A cast epoxy plug closes a 15 kV fuse canister and carries the fuse. This part is the plug's earthed outer end, by which it is latched and pulled. The datum is the epoxy's large end, 82 mm across; distances run outward.

- The live socket cast into the epoxy ends at −41 mm and is 44 mm across. Keep at least 20 mm of epoxy between the metals.
- The canister's conductive rubber mouth has a bead about 99 mm across that stands 1 mm past the datum. Squeeze it by this 1 mm to seal and to earth this part.
- A knurled 10 mm cross rod, which the latch holds at both ends, has its axis at 12 mm.
- A pulling eye of 4 mm plate lies square to the rod and is pinned by it. Its root is 62 mm wide, from 4 to 19 mm.
- Latch cheeks stand 107.6 mm apart.
- Loads: 2,224 N outward at the eye; up to 1,300 N inward from the rod.
- 1,500 a year, flooded vaults.

The pull at the eye must reach the epoxy through rod and cap. Aluminium 6061-T6 is strong enough for that and quick to turn; tin keeps the earthing face conductive.

Inside the epoxy is an anchor 44 mm across with a groove 3 mm deep. The groove's shoulder has π × (22² − 19²) = 386 mm², so 2,224 N presses on the epoxy with 5.8 MPa. The anchor ends at −18 mm, 23 mm from the live socket, and its end is rounded to 8 mm to ease the field.

The flange is 106 mm across, which covers the bead and clears each cheek by 0.8 mm. The 62 mm hub has a 4.2 mm slot for the eye and a 9.98 mm cross hole, in which the rod is a press fit. Beyond the hole 2 mm of metal is left. If only 10 mm of hub on each side of the slot carried the pull, its shear would be 2,224 / (4 × 2 × 10) = 28 MPa.

The part in CadQuery (millimetres):

```python
"""Plug cap."""

import cadquery as cq

mouth_x = 526
flange_r, flange_t, hub_r, hub_length = 53, 4, 31, 19
rod_x = 538
rod_hole = 9.98
eye_slot = 4.2

plug_cap_anchor = [(-18, 22), (-9, 22), (-9, 19), (-4, 19), (-4, 22), (0, 22)]
plug_cap_outside = [*plug_cap_anchor, (0, flange_r), (flange_t, flange_r), (flange_t, hub_r), (hub_length, hub_r)]


def make_plug_cap():
    cap = (
        cq.Workplane("XY")
        .polyline([(plug_cap_anchor[0][0], 0), *plug_cap_outside, (hub_length, 0)])
        .close()
        .revolve(360, (0, 0, 0), (1, 0, 0))
    )
    cap = cap.faces("<X").edges().fillet(8)
    cap = cap.faces(">X").edges().fillet(1.5)
    cap = cap.edges(cq.selectors.RadiusNthSelector(-1)).fillet(0.8)  # flange rim

    rod = (
        cq.Workplane("XZ", origin=(rod_x - mouth_x, 0, 0))
        .circle(rod_hole / 2)
        .extrude(flange_r, both=True)
    )
    slot = (
        cq.Workplane("XY", origin=(flange_t, 0, 0))
        .box(hub_length, eye_slot, 2 * flange_r, centered=(False, True, True))
    )
    return cap.cut(rod).cut(slot)


result = make_plug_cap()
```
